A drone swings each front rotor by turning the tube that carries it. Design the driven gear on that tube; one part must serve left and right.

Positions run along the tube from the aircraft's centre line.
- Tube: 20 mm, with a 4 mm hole at 64 for the dog of an M6 set screw.
- Pinion: steel, module 1, 22 teeth, 8 mm wide from 48 to 56, centre distance 37 mm.
- Torque: 2.5 N m lasting, 7 N m at stall, over 90°.
- Inner bearing: its outer face is at 34, and its inner ring is 23.8 mm outside.
- Outer side: a spacer with a 24 mm spigot, 5.5 mm long, bears against the gear. A housing wall stands at 78.
- Stop: an 8 x 28 mm hardened pin points outward at 64. The set screw lies 135° from it, one way round on the left and the other on the right.
- The housing leaves 29 mm of radius at the teeth.
- 200 a year.

A centre distance of 37 mm with 22 teeth leaves 52 for this gear. Its outside diameter is 54 mm, which clears the housing by 2 mm.

At stall the teeth carry 7/0.026 = 270 N. Over 8 mm of width that is about 82 MPa at the root, so 7075 aluminium is strong enough and light. The blank is turned and the teeth are hobbed.

A 23.8 mm neck runs to the bearing and touches only its inner ring. Beyond the teeth a 36 mm hub leaves 8 mm of wall round the tube. That wall holds the stop pin in a press fit and gives the M6 screw its thread. At stall the dog takes 700 N, or 56 MPa in shear.

Two threads, 135° either side of the pin, let one gear serve both hands.

The outer end is bored 24 mm, 6 mm deep, so the spigot seats without bottoming. It ends at 77.8, 0.2 mm short of the wall.

CAD program (build123d, mm):

```python
"""Tilt gear. It carries the stop pin. A dog-point screw keys it to the tube, in the thread that looks aft while the rotor faces forward; z counts from the centre line"""

import math
from build123d import *

LEAD_IN = 0.5
STOP_LEAN = 45
TUBE_D = 20
TUBE_BORE = 16
INNER_CHEEK, OUTER_CHEEK = (24, 34), (78, 90)
PRESS = 0.02
GEAR_TEETH = 52
GEAR_W = 8
GEAR_X = 48
HUB_D = 36
STOP_X = 64
BACKLASH = 0.1
STOP_D = 8
KEY_SCREW = (6, 12, 4)
HUB_END = 70.5
NECK_D = 29
SPIGOT = (24, 6)
DOWN = (Align.CENTER, Align.CENTER, Align.MAX)


def spaced(a, b, steps):
    return [a + (b - a) * k / steps for k in range(steps + 1)]


def aim(origin, z_dir, x_dir=None):
    return Location(Plane(origin, x_dir=x_dir, z_dir=z_dir))


def bore(places, d, depth, above=0.0):
    """A hole down from each place of the part being built."""
    with Locations(*[(p if isinstance(p, Location) else Pos(*p)) * Pos(0, 0, above) for p in places]):
        Cylinder(d / 2, depth + above, align=DOWN, mode=Mode.SUBTRACT)


def turned(*profile):
    """A round piece from its half section: (radius, z) points."""
    with BuildPart() as part:
        with BuildSketch(Plane.XZ):
            Polygon(*profile, align=None)
        revolve(axis=Axis.Z)
    return part.part


def teeth(count):
    """The outline of an involute spur gear of module 1, with a tooth on +x."""
    pitch, base = count / 2, count / 2 * math.cos(math.radians(20))
    roll = lambda r: math.sqrt(max(r * r - base * base, 0)) / base - math.acos(min(base / r, 1))
    half = lambda r: (math.pi / 2 - BACKLASH) / count + roll(pitch) - roll(r)
    at = lambda r, turn: (r * math.cos(turn), r * math.sin(turn))
    radii, edges = spaced(pitch - 1.25, pitch + 1, 6), []
    for k in range(count):
        turn, step = 2 * math.pi * k / count, 2 * math.pi / count
        rising, falling = [at(r, turn - half(r)) for r in radii], [at(r, turn + half(r)) for r in radii[::-1]]
        edges += [Edge.make_spline(rising), Edge.make_three_point_arc(rising[-1], at(radii[-1], turn), falling[0]), Edge.make_spline(falling),
                  Edge.make_three_point_arc(falling[-1], at(radii[0], turn + step / 2), at(radii[0], turn + step - half(radii[0])))]
    return Face(Wire(edges))


GEAR_END = OUTER_CHEEK[0] - 0.2
GEAR_BLANK = [(TUBE_D / 2, INNER_CHEEK[1] + 0.6), (TUBE_D / 2 + 0.5, INNER_CHEEK[1] + 0.1), (11.9, INNER_CHEEK[1] + 0.1), (11.9, GEAR_X), (GEAR_TEETH / 2 + 1, GEAR_X), (GEAR_TEETH / 2 + 1, GEAR_X + GEAR_W),
              (HUB_D / 2, GEAR_X + GEAR_W), (HUB_D / 2, HUB_END), (NECK_D / 2, HUB_END), (NECK_D / 2, GEAR_END)]
GEAR_BORE = [(SPIGOT[0] / 2 + LEAD_IN, GEAR_END), (SPIGOT[0] / 2, GEAR_END - LEAD_IN), (SPIGOT[0] / 2, GEAR_END - SPIGOT[1]), (TUBE_D / 2 + LEAD_IN, GEAR_END - SPIGOT[1]), (TUBE_D / 2, GEAR_END - SPIGOT[1] - LEAD_IN)]
STOP_SEAT = aim((HUB_D / 2, 0, STOP_X), (1, 0, 0))
KEY_SEATS = [Rot(0, 0, hand * (90 + STOP_LEAN)) * STOP_SEAT for hand in (-1, 1)]

with BuildPart() as part:
    add(turned(*GEAR_BLANK, *GEAR_BORE))
    with BuildSketch(Plane.XY.offset(GEAR_X)):
        Circle(GEAR_TEETH)
        add(teeth(GEAR_TEETH), mode=Mode.SUBTRACT)
    extrude(amount=GEAR_W, mode=Mode.SUBTRACT)
    bore([STOP_SEAT], STOP_D - PRESS, HUB_D / 2)
    bore(KEY_SEATS, KEY_SCREW[0], HUB_D / 2 - TUBE_BORE / 2)

result = part.part
```
